Low on a screwdriving head, a cross member joins two columns and carries the stop on which a moving frame lands.

- Datum: midway between the column axes, on the member's top face.
- Columns: 30 mm, at x = ±85.
- Clamped collars sit on top. Their M5 threads are at (±88.7, 21.2) and (±64.8, -7.4).
- A stop arm lies on top. Its M5 screw enters 10.5 mm at (30, 4). The stop post above it is held by an M6 screw from below at (39, 20).
- Landing load: 340 N down at (39, 20), every cycle. Sag there under 0.1 mm.
- Room: 240 x 80 mm in plan; the table is 124 mm below the datum.
- 200 a year.

The arm screw's 10.5 mm sets the thickness; sag under the landing load would allow a little less. In 6061-T6, 70 wide and 12 thick, the plate bends 340 × 124² × 46²/(3 × 69,000 × 10,080 × 170) = 0.03 mm, taken as simply supported at the columns. The 12 mm also holds the full 10.5 mm of the arm screw.

The plate is milled, 230 long. Both column bores are 30.05 and cut in one set-up, because an error in their spacing would bind the columns. Leads of 0.5 mm help it slide on.

The four collar screws and the post screw enter from below in counterbores, which leaves the top flat for collars and arm. Under the M5 heads 6.5 mm of metal remains.

Two plain holes, 25 and 10 mm, pass through the middle region, and each end has two M6 threads.

CAD program (CadQuery, mm):

```python
"""Stop plate. The origin is midway between the column axes on the underside; the brief's datum, on the top face, is at z = 12."""

from math import cos, radians, sin
import cadquery as cq

LEAD_IN = 0.5
PITCH = {2: 0.4, 3: 0.5, 4: 0.7, 5: 0.8, 6: 1.0, 10: 1.5}
CLEARANCE = {3: 3.4, 4: 4.5, 5: 5.5, 6: 6.6, 8: 9.0}
COUNTERBORE = {3: (6.0, 3.5), 4: (8.0, 4.5), 5: (9.5, 5.5), 6: (11.0, 6.5)}  # diameter, depth
COLUMN_X = 85
COLUMN_XS = (-COLUMN_X, COLUMN_X)
COLUMN_HOLE_D = 30.05  # the plate slides on before it is screwed to the collars
COLLAR_SCREW_R = 21.5
COLLAR_HOLES = [(side * COLLAR_SCREW_R * cos(radians(30)), COLLAR_SCREW_R * sin(radians(30))) for side in (-1, 1)]
LOWER_COLLAR_TURNS = (-50, 50)
CROSS_W, CROSS_CORNER_R, END_HOLE_Y, END_THREAD_L = 70, 2, 22, 12
STOP_PLATE_L = 230
STOP_PLATE_T = 12
STOP_PLATE_HOLES = (((0, 0), 25), ((-34, -8), 10))
STOP_ARM_X = 39
STOP_ARM_SCREW = (30, 4)
STOP_POST_AT = (STOP_ARM_X, 20)


def tap_drill(d):
    return round(d - PITCH[d] + 0.01, 1)


def tapped(body, face, points, d, depth, inward):
    """A blind thread, drilled three pitches deeper."""
    for diameter, length in ((d, depth), (tap_drill(d), depth + 3 * PITCH[d])):
        body = body.copyWorkplane(face).pushPoints(points).circle(diameter / 2).cutBlind(inward * length)
    return body


def counterbored(body, points, size):
    """Clearance holes, counterbored from the underside."""
    d, depth = COUNTERBORE[size]
    underside = cq.Workplane("XY")
    body = body.copyWorkplane(underside).pushPoints(points).circle(CLEARANCE[size] / 2).cutThruAll()
    return body.copyWorkplane(underside).pushPoints(points).circle(d / 2).cutBlind(depth)


def collar_holes(turns):
    """Where the collars' screws pass through a fixed plate."""
    return [
        (cq.Location((x, 0, 0)) * cq.Location((0, 0, 0), (0, 0, 1), turn) * cq.Location((*hole, 0))).toTuple()[0][:2]
        for x, turn in zip(COLUMN_XS, turns)
        for hole in COLLAR_HOLES
    ]


def cross_plate(length, thickness):
    """The plate's body with its column bores and two threads in each end."""
    body = (
        cq.Workplane("XY")
        .box(length, CROSS_W, thickness, centered=(True, True, False))
        .edges("|Z")
        .fillet(CROSS_CORNER_R)
        .pushPoints([(x, 0) for x in COLUMN_XS])
        .circle(COLUMN_HOLE_D / 2)
        .cutThruAll()
    )
    # a lead-in at both ends of each bore
    body = body.edges(cq.selectors.RadiusNthSelector(-1)).chamfer(LEAD_IN)
    for side in (-1, 1):
        end = cq.Workplane("YZ", origin=(side * length / 2, 0, thickness / 2))
        body = tapped(body, end, [(-END_HOLE_Y, 0), (END_HOLE_Y, 0)], 6, END_THREAD_L, -side)
    return body


plate = cross_plate(STOP_PLATE_L, STOP_PLATE_T)
for at, d in (*STOP_PLATE_HOLES, (STOP_ARM_SCREW, 5)):
    plate = plate.copyWorkplane(cq.Workplane("XY")).pushPoints([at]).circle(d / 2).cutThruAll()
plate = counterbored(plate, collar_holes(LOWER_COLLAR_TURNS), 5)
plate = counterbored(plate, [STOP_POST_AT], 6)

result = plate
```
